An industrial washing machine stands on four steel foot plates, each 365 x 330 mm, anchored to a concrete floor. Floors are rarely level, so each machine ships with one loose packing piece.

- Raises one foot by 10 mm.
- Carries a quarter of the machine: 15 kN, plus some vibration.
- Must fit wholly under the foot plate.
- An anchor of 16 mm may have to pass through it. The anchor comes through one of two 24 mm holes in the foot plate, whose middles lie 60 and 65 mm from the plate's nearest edge; which one varies from site to site.
- The floor is often wet.
- 40 a year.

The lift sets the thickness: one piece of 10 mm S235 plate, painted against the wet floor. A square of 150 mm fits under the foot with room to shift it about. Less its holes it has 21,200 mm² of area, so 15 kN presses on the concrete with only 0.7 MPa.

Five 18 mm holes, one in the middle and four 25 mm in from the edges, give a 16 mm anchor a choice of places with 1 mm to spare all round. The piece is cut flat by laser, with no bends and no machining. It is the same either way up, but an anchor must go through a corner hole, with the rest of the piece toward the middle of the foot. On the middle hole the piece reaches 75 mm to each side and would stick out from under the foot by 15 or 10 mm.

The part in CadQuery (millimetres):

```python
"""Shim."""

import cadquery as cq

frame_t = 10


def corners(size, inset):
    return [(x * (size[0] / 2 - inset), y * (size[1] / 2 - inset)) for x in (-1, 1) for y in (-1, 1)]


t = frame_t
d = 18
points = corners((150, 150), 25) + [(0, 0)]

result = (
    cq.Workplane("XY")
    .rect(150, 150)
    .extrude(t)
    .faces(">Z")
    .workplane(origin=(0, 0, t))
    .pushPoints(points)
    .hole(d)
)
```
